Each pump has four air-opened resist valves, and each needs a diaphragm that shuts the seat and keeps resist out of the actuator: 3,200 a year. Heights count from the back of its clamped rim, positive toward the piston.

The valve body has a 20 mm bore with a ledge from 18 mm outward at -1.3 mm, and a flat seat land, 4.7 to 5.7 mm in diameter, at -2.1 mm. A steel ring presses the rim's back from 18 mm outward with 385 N; above it the ring narrows to 16 mm at +1 mm. The piston's end face, 4.9 mm wide, lies at -0.3 mm. It has a 3.2 mm bore up to +2.3, then an M3 thread to +5.5.

The piston shuts the valve with 47 N and lifts 0.3 mm, a million times. Resist and PGMEA act at up to 0.2 MPa in work and 0.3 MPa in the proof test, or at 30 kPa suction. They may touch no metal or rubber.

Tip, web, rim and stud are one piece of PTFE, so the wetted side has no joint. PTFE can't be injection moulded; the whole piece, arch included, is turned from annealed rod.

The web is an arch of 3.1 mm radius between tip and rim. It carries pressure as tension along its curve, at the proof pressure about 0.3 x 3.1/0.2 = 4.7 MPa before bending is added, with nothing behind it, and flexes for the 0.3 mm lift. It is 0.2 mm thick at the crown and thickens toward both roots, which have 1 mm fillets. Its strain at up to 0.2 MPa is estimated at 1.2%, close to what PTFE springs back from, so a life test must confirm the million strokes.

The flat tip is 5.8 mm wide and covers the whole land, which it presses with 47/8.2 = 5.7 MPa while the resist has no pressure. That force comes through the shoulder round the stud. The M3 stud only lifts the tip, so its soft thread never carries the closing spring. Resist under pressure lifts tip and web over a circle of up to 12 mm, the web's crown, or 113 mm2: 23 N at 0.2 MPa and 34 N at 0.3. The land then keeps 24/8.2 = 2.9 MPa and 13/8.2 = 1.6 MPa, still well above the resist's own pressure. The 1.3 mm rim bears 385/55 = 7 MPa.

CAD program (build123d, mm):

```python
"""Valve diaphragm. Flat tip, arched web and thick rim in one piece, made shut. The spring's load passes by the shoulder; the stud only lifts"""

import math
from build123d import *

PLAY = 0.05  # a side, of a turned plastic piece in its bore
STEM_CHAMFER = 0.3
SPIGOT_D = 20
SEAT_Z = -2.1
WEB_T, WEB_X, WEB_BEND, WEB_SINK, WEB_ROOT = 0.2, 6, 3.1, 0.1, 1
RIM_T = 1.3
SHOULDER_Z = -0.3
STUD_TOP = 4.7


def arch_foot(side, z, thickness=0, sink=0):
    """Where the web's face, or its back, meets the level z on the inner (-1) or the outer side."""
    return WEB_X + side * math.sqrt((WEB_BEND + thickness + sink)**2 - (z - SEAT_Z + sink)**2), z


rim, crown = SPIGOT_D / 2 - PLAY, SEAT_Z + WEB_BEND
tip, ledge = arch_foot(-1, SEAT_Z), arch_foot(1, -RIM_T)
inner, outer = arch_foot(-1, SHOULDER_Z, WEB_T, WEB_SINK), arch_foot(1, 0, WEB_T, WEB_SINK)
with BuildPart() as part:
    with BuildSketch(Plane.XZ) as section:
        with BuildLine():
            Polyline(inner, (1.5, SHOULDER_Z), (1.5, STUD_TOP - STEM_CHAMFER), (1.5 - STEM_CHAMFER, STUD_TOP), (0, STUD_TOP), (0, SEAT_Z), tip)
            ThreePointArc(tip, (WEB_X, crown), ledge)
            Polyline(ledge, (rim, -RIM_T), (rim, 0), outer)
            ThreePointArc(outer, (WEB_X, crown + WEB_T), inner)
        make_face()
        fillet([section.vertices().sort_by_distance((*root, 0))[0] for root in (inner, outer)], WEB_ROOT)
    revolve(axis=Axis.Z)

result = part.part
```
